A toy robot of up to 650 g hits skirting boards at 0.36 m/s. That is 0.042 J, or 42 N on average if it stops within 1 mm. We need its front bumper, which also carries the lamps.

Datum is the middle of the centre lamp-row pin hole. Upright pins enter from below at 0, ±16 and ±32 mm across. Two level pins hold the bumper to the frame from behind, ±32 mm across, 8 mm back and 16 mm up. The middle upright pin is tied to the frame too. All holes are 4.8 mm with a 6.2 x 0.8 mm recess on the side where the pin enters. The barbs catch 6.2 mm beyond the recess.

Lamp brackets come up to 4.1 mm below the datum, the frame to 12 mm behind it, and fenders to 44.4 mm on each side. The lamps stand further forward, so a square hit arrives through the lower pins. It should look like a smooth car bumper. 50,000 a year, fitted by hand.

A solid bar would sink and cool slowly, so this is a curved ABS shell with a wall of about 1.4 mm, open at the back. It is 87.8 mm wide, 0.5 mm inside the fenders on each side.

Square hits come in through the lower pins, so the lower edge is a bar 7.0 mm high with the five upright holes. They open into the hollow above, where the barbs catch. Pockets from behind core out the bar between them.

The two frame pins have bosses that join the shell's face, so the push passes from the shell into the pins. A recess in the face shows each pin, with a small blind pocket under it. Plain square bosses would be up to 4.9 mm thick under the pin holes, against the shell's 1.4 mm, so they would sink and mark the face. These are stepped from behind instead, with walls of about 1.4 mm round the recess, the pocket and the pin hole. The impact is to be tested.

The mould opens front to back, which leaves the curved face clean. Side cores form the upright holes and the sunk ends. Each end also has a blind hole, too shallow for a pin.

The model, in CadQuery:

```python
"""Bumper."""

from math import radians, sqrt, tan
import cadquery as cq

PITCH = 8
GAP = 0.1                       # each piece stops this short of its grid cell
THICK = PITCH - 2 * GAP         # a beam along its holes
HALF = THICK / 2
HOLE = 4.8
RECESS_D, RECESS, SEAT = 6.2, 0.8, 1.45
LAND = HALF - RECESS            # from the middle of a hole to the shoulder that a barb catches on
DRAFT = 1
SLOPE = tan(radians(DRAFT))
BUMPER_W, BUMPER_PIN = 11 * PITCH - 2 * GAP, (4 * PITCH, PITCH, 2 * PITCH)
BOSS_WALL = 1.4                 # as thick as the shell, so that the bosses don't sink


def turned(points):
    """A solid of revolution about Z through (radius, height)."""
    return cq.Workplane("XZ").polyline(points).close().revolve(360, (0, 0, 0), (0, 1, 0))


def both_ends(points):
    return [*points, *[(r, -z) for r, z in reversed(points) if z]]


def peg(d, start, end):
    """A round boss or core pin that narrows from start to end."""
    return turned([(0, start), (d / 2, start), (d / 2 - SLOPE * abs(end - start), end), (0, end)])


def block_between(x0, x1, y0, y1, z0, z1):
    return cq.Workplane().box(x1 - x0, y1 - y0, z1 - z0, centered=False).translate((x0, y0, z0))


def drafted_block(center, width, height, depth):
    """A block that widens from an upright rectangle; a positive depth runs to the front."""
    grow = 2 * SLOPE * abs(depth)
    return (
        cq.Workplane("XZ", origin=center)
        .rect(width, height)
        .workplane(offset=depth)
        .rect(width + grow, height + grow)
        .loft(ruled=True)
    )


def pin_hole(length=THICK):
    """Parallel in its middle, where the pin grips, and drafted beyond."""
    land, end = length / 2 - RECESS, length / 2 + GAP
    seat = min(SEAT, land / 2)
    return turned(both_ends([(0, end), (RECESS_D / 2 + 0.02, end), (RECESS_D / 2, land), (HOLE / 2 + SLOPE * (land - seat), land), (HOLE / 2, seat)]))


def ear_hole():
    """A pin hole that is drawn from the outer face only; the barb catches on the bar's inner face."""
    return turned([(0, -HALF), (HOLE / 2 - 0.03, -HALF), (HOLE / 2, -SEAT), (HOLE / 2, SEAT), (HOLE / 2 + 0.03, LAND), (RECESS_D / 2, LAND), (RECESS_D / 2 + 0.02, HALF + GAP), (0, HALF + GAP)])


def bumper_section(inside=False):
    """Seen from the side, from the axis of the lower row of holes."""
    _, y, z = BUMPER_PIN
    if inside:
        return (
            cq.Workplane("YZ")
            .moveTo(-2.8, LAND)
            .threePointArc((-0.6, 11), (7, z + 2.3))
            .lineTo(2 * PITCH, z + 2.6)
            .lineTo(2 * PITCH, LAND - 0.3)
            .close()
        )
    return (
        cq.Workplane("YZ")
        .moveTo(-2.2, -HALF)
        .threePointArc((-3.5, -2.9), (-4, -1))
        .threePointArc((-1.8, 11.8), (6.6, z + 3.7))
        .lineTo(y + HALF, z + HALF)
        .lineTo(y + HALF, z - HALF)
        .lineTo(HALF, HALF)
        .lineTo(HALF, -HALF)
        .close()
    )


BUMPER_SEATS = [n * 2 * PITCH for n in range(-2, 3)]


def bumper_room():
    plan = (
        cq.Workplane("XY")
        .polyline([(BUMPER_W / 2 - 2.8, -4), (BUMPER_W / 2 - 2.4, 2 * PITCH), (2.4 - BUMPER_W / 2, 2 * PITCH), (2.8 - BUMPER_W / 2, -4)])
        .close()
        .extrude(3 * PITCH)
    )
    return bumper_section(True).extrude(BUMPER_W / 2, both=True).intersect(plan)


def bumper_pockets():
    return [drafted_block((x + PITCH, -2.5, 1), PITCH, 6.8, -PITCH) for x in BUMPER_SEATS[:-1]]


def bumper_seat():
    hole = ear_hole().rotate((0, 0, 0), (1, 0, 0), 180)
    return hole.intersect(block_between(-PITCH, PITCH, -PITCH, PITCH, -PITCH, LAND + 0.02))


def keyhole(side):
    """The recess round a pin, and the small blind pocket under it."""
    x, y, z = BUMPER_PIN
    recess = cq.Workplane("XZ", origin=(side * x, y - HALF, z))
    for depth in (0, PITCH):
        grow = SLOPE * depth
        r, w, low = 4 + grow, 3.6 / 2 + grow, -5.1 - grow
        neck = -sqrt(r**2 - w**2)
        recess = (
            recess.workplane(offset=depth)
            .moveTo(w, neck)
            .threePointArc((0, r), (-w, neck))
            .lineTo(-w, low)
            .lineTo(w, low)
            .close()
        )
    pocket = cq.Workplane("XZ", origin=(side * x, y - HALF, z - 4.4)).rect(3.6, 1.4).extrude(-2.8)
    return recess.loft(ruled=True).union(pocket)


def bumper_end(side):
    """The sunk end face and its blind hole."""
    hole = (
        turned([(0, -6), (HOLE / 2, -6), (HOLE / 2 + 0.1, -RECESS), (2.9, -RECESS), (2.9, 1), (0, 1)])
        .rotate((0, 0, 0), (0, 1, 0), side * 90)
        .translate((side * BUMPER_W / 2, 0, 0))
    )
    return (
        cq.Workplane("YZ", origin=(side * BUMPER_W / 2, 0, 0))
        .polyline([(-2.2, 3.8), (2.6, 3.8), (2.6, 4.4), (10.6, 12.6), (10.6, 18.2), (7, 18.2), (0, 11.4)])
        .close()
        .extrude(1.2, both=True)
        .union(hole)
    )


x, y, z = BUMPER_PIN


def at_pin(shape, side):
    """Turned from Z to Y, on the axis of an upper pin."""
    return shape.rotate((0, 0, 0), (1, 0, 0), -90).translate((side * x, y, z))


whole = bumper_section().extrude(BUMPER_W / 2, both=True)
bumper = whole.cut(bumper_room())
for pocket in bumper_pockets():
    bumper = bumper.cut(pocket)

for side in (1, -1):
    # boss in three steps: behind the blind pocket,
    boss_h = 5.1 + BOSS_WALL
    boss = drafted_block((side * x, y - HALF + 2.8 + BOSS_WALL, z - boss_h / 2), 3.6 + 2 * BOSS_WALL, boss_h, 2 * PITCH)
    bumper = bumper.union(boss.intersect(whole))
    # behind the round recess,
    boss = at_pin(peg(PITCH + 2 * BOSS_WALL + 0.3, -1.5 * PITCH, BOSS_WALL - HALF), side)
    bumper = bumper.union(boss.intersect(whole))
    # and round the pin hole
    boss = at_pin(peg(THICK, -LAND, HALF), side)
    bumper = bumper.union(boss.intersect(block_between(-BUMPER_W / 2, BUMPER_W / 2, 0, 2 * PITCH, 0, z + 2.6)))
    # its crown stands proud of the top
    crown = at_pin(peg(PITCH, HALF, -HALF / 2), side)
    bumper = bumper.union(crown.intersect(block_between(-BUMPER_W / 2, BUMPER_W / 2, 0, 2 * PITCH, z + 2.6, 3 * PITCH)))
    bumper = bumper.cut(keyhole(side)).cut(at_pin(pin_hole(), side)).cut(bumper_end(side))
    # slit in the lower edge
    slit = block_between(-0.55, 0.55, -PITCH, -2.2, -PITCH, -0.8)
    bumper = bumper.cut(slit.translate((side * (x + 4.5), 0, 0)))

# round feet
feet = (
    cq.Workplane("XY", origin=(0, 0, -HALF))
    .pushPoints([(seat, 0) for seat in BUMPER_SEATS])
    .circle((THICK - 2 * GAP) / 2)
    .extrude(HALF - 1)
)
bumper = bumper.union(feet)
for seat in BUMPER_SEATS:
    bumper = bumper.cut(bumper_seat().translate((seat, 0, 0)))

result = bumper
```
